Please design the outer cover of a vacuum centrifuge's hinged lid. It carries all other lid parts. Datum: chamber axis and underside of the window frame; x rearward, z up, in mm.

- Window frame: 2 thick, x -155 to 133, y ±137, hung from you on press-in M3 standoffs at (±127, ±70) and (0, ±130.5). Its handle passes out under your front edge.
- Glass: top at z 14.8 under vacuum, 16 when vented. The 5 mm soft foam above it must stay squeezed.
- Two hinge leaves: against plane x 135, M3 screws at y ±90 and ±110, z 10.5. Together they brake with 6 N m. A stainless steel bar, 3 x 240 x 12, lies against the inside of your rear wall, takes their screws and spreads this torque.
- Lamp unit: rises through you within x -83.5 to 48.5, y 12.7 to 75.3. Its hood covers y -1 to 89. M3 fixings: hood at x -117 and 57, y 19 and 69; reflector, under your roof, at x -69 and 31, y 5 and 83. A press-in M4 earth stud sits at (-98, 72).
- Fan air passing the lamp through a 32 mm hole also needs a path from the gap above the glass.

One hand opens the lid, so weight counts. Expect ethanol splashes. Quantity: 300 a year.

A light tray, open below, suits this job: one blank of 1.5 mm aluminium 5052, laser cut, folded and powder coated. At 300 a year it needs no tool of its own. The shell weighs about 0.36 kg with its centre 140 mm from the hinge, so it loads the hinges with 0.36 × 9.81 × 0.14 = 0.5 N m. Steel of the same thickness would add about 1 N m.

The roof's underside lies at z 18.5. That squeezes the 5 mm foam to 3.7 mm under vacuum and 2.5 mm when vented.

Side and rear walls reach down around the frame with 0.5 mm to spare. The sloping front stops about 0.5 mm above the frame, so the handle can pass below it. The corners stay open and need no welding.

A 136 x 63 mm opening lets the lamp unit through with at least 1.5 mm at its ends. Beside the hood, ten slots of 22 x 4 mm give 846 mm², slightly more than the 804 mm² of the 32 mm air hole.

CAD program (CadQuery, mm):

```python
"""Lid shell."""

import math

import cadquery as cq

LT, FRAME_T, LID_H, LID_FRONT, LID_NOSE, LID_REAR, LID_HALF = 1.5, 2, 20, -156, 16, 135, 139
HOOD_X = -30
HOOD_Y = 44
HOOD_L = 196
LAMP_X = -19
REFLECTOR_L = 124

SHELL_Z = LID_H - LT / 2


def near(x, z):
    return cq.selectors.NearestToPointSelector((x, 0, z))


front, rear, side = LID_FRONT + LID_NOSE + 2, LID_REAR - 2 * LT - 1, LID_HALF - LT / 2

# Folded sheet from the sloping nose over the top and down the rear;
# the inside radius is one thickness
bend_x = LID_FRONT + LID_NOSE
slope = math.atan2(SHELL_Z - FRAME_T - 1, LID_NOSE)
dx, dz = LT / 2 * math.sin(slope), LT / 2 * math.cos(slope)
miter = LT / 2 * math.tan(slope / 2)
shell = (
    cq.Workplane("XZ")
    .polyline([
        (LID_FRONT - dx, FRAME_T + 1 + dz),
        (bend_x - miter, LID_H),
        (LID_REAR, LID_H),
        (LID_REAR, 0),
        (LID_REAR - LT, 0),
        (LID_REAR - LT, LID_H - LT),
        (bend_x + miter, LID_H - LT),
        (LID_FRONT + dx, FRAME_T + 1 - dz),
    ])
    .close()
    .extrude(LID_HALF - 2 * LT - 1, both=True)
    .edges(near(bend_x - miter, LID_H) + near(LID_REAR, LID_H))
    .fillet(2 * LT)
    .edges(near(bend_x + miter, LID_H - LT) + near(LID_REAR - LT, LID_H - LT))
    .fillet(LT)
)

# Top folded down at both sides
channel = (
    cq.Workplane("XY", origin=(front, 0, 0))
    .box(rear - front, 2 * LID_HALF, LID_H, centered=(False, True, False))
    .edges("|X and >Z")
    .fillet(2 * LT)
)
inside = (
    cq.Workplane("XY", origin=(front, 0, 0))
    .box(rear - front, 2 * (LID_HALF - LT), LID_H - LT, centered=(False, True, False))
    .edges("|X and >Z")
    .fillet(LT)
)
shell = shell.union(channel.cut(inside))

# Side cheeks beside the nose
cheeks = (
    cq.Workplane("XZ", origin=(0, side, 0))
    .polyline([(front, 0), (front, LID_H - 2 * LT - 1), (LID_FRONT + 3, LT + 1), (LID_FRONT + 3, 0)])
    .close()
    .extrude(LT / 2, both=True)
    .mirror("XZ", union=True)
)
shell = shell.union(cheeks)

# Lamp opening and vent slots
top = cq.Workplane("XY", origin=(0, 0, LID_H))
shell = shell.cut(top.center(LAMP_X + 2, HOOD_Y).rect(REFLECTOR_L + 12, 63).extrude(-LT))
for row in range(4):
    slots = top.center(30, 10 * row - 43).rarray(28, 1, 3 - row % 2, 1).slot2D(22, 4)
    shell = shell.cut(slots.extrude(-LT))

# Holes: press-in standoffs for the frame, screws of hood and hinge leaves,
# studs of the reflector, press-in earth stud
shell = (
    shell
    .cut(top.rarray(254, 140, 2, 2).circle(4.2 / 2).extrude(-LT))
    .cut(top.pushPoints([(0, -130.5), (0, 130.5)]).circle(4.2 / 2).extrude(-LT))
    .cut(top.center(HOOD_X, HOOD_Y).rarray(HOOD_L - 22, 50, 2, 2).circle(3.4 / 2).extrude(-LT))
    .cut(top.center(LAMP_X, HOOD_Y).rarray(100, 78, 2, 2).circle(3.4 / 2).extrude(-LT))
    .cut(
        cq.Workplane("YZ", origin=(LID_REAR, 0, LID_H - 9.5))
        .pushPoints([(h + y, 0) for h in (-100, 100) for y in (-10, 10)])
        .circle(3.4 / 2)
        .extrude(-LT)
    )
    .cut(top.center(HOOD_X - 68, HOOD_Y + 28).circle(4 / 2).extrude(-LT))
)

result = shell
```
